Our pallet wrapper's round nose gets knocked against pallets and racking. Design the guard that takes the scuffs; 150 a year.

Datum: the floor under the centre of the nose's half circle.
- The skirt behind the guard is 3 mm steel of 299 mm outside radius, from 15 to 105 mm above the floor. Straight sides run on from the half circle toward the wheels.
- Each side of the skirt has four 6.6 mm holes, 11 and 37 mm behind the centre, at heights of 37 and 89 mm. They can be reached from inside.
- A mains inlet's flange begins 55 mm behind the centre on one side. The hood's edge is 117 mm up.

The drive can push with 576 N. Legs and hands brush past, indoors, and scratches must not rust.

Paint would chip at the first rack, so the band is 2 mm stainless 304, brushed. It is laser cut flat with its holes and rolled to 299 mm inside radius, so it lies on the skirt and passes a knock straight into it.

It is 80 mm high and stands from 23 to 103 mm above the floor, inside the skirt's edges. Straight ends of 47 mm carry it past both rows of holes and stop 8 mm short of the inlet's flange.

All eight fixings sit in these ends, which leaves the curved front smooth. The holes are 7 mm against the skirt's 6.6, to take up scatter from rolling. The nearer row's centres lie 10 mm from the band's end. The long edges and the ends are broken by 0.3 mm, as people touch them.

The model, in CadQuery:

```python
"""Nose band.

The centre of the nose's half circle is at x = 0, y = -260, and +Y points to the wheels. Z = 0 is the band's lower edge, 23 mm above the floor.
"""

import cadquery as cq

EDGE_BREAK = 0.3  # on the band's long edges and ends, as it is too long to tumble
NOSE_Y = -260
DECK_R = 299
BAND_T, BAND_Z, BAND_H, BAND_END = 2, 23, 80, -213
BAND_SCREW_Y, BAND_SCREW_Z = (-223, -249), (37, 89)
BAND_SCREW_D = 7

outer_r = DECK_R + BAND_T

band = (
    cq.Workplane("XY")
    .moveTo(-outer_r, BAND_END)
    .lineTo(-outer_r, NOSE_Y)
    .threePointArc((0, NOSE_Y - outer_r), (outer_r, NOSE_Y))
    .lineTo(outer_r, BAND_END)
    .lineTo(DECK_R, BAND_END)
    .lineTo(DECK_R, NOSE_Y)
    .threePointArc((0, NOSE_Y - DECK_R), (-DECK_R, NOSE_Y))
    .lineTo(-DECK_R, BAND_END)
    .close()
    .extrude(BAND_H)
    .edges("#Z or %CIRCLE or >Y")
    .chamfer(EDGE_BREAK)
)

# The screw holes go through both sides
screw_holes = (
    cq.Workplane("YZ")
    .pushPoints([(y, z - BAND_Z) for y in BAND_SCREW_Y for z in BAND_SCREW_Z])
    .circle(BAND_SCREW_D / 2)
    .extrude(outer_r + 1, both=True)
)

result = band.cut(screw_holes)
```
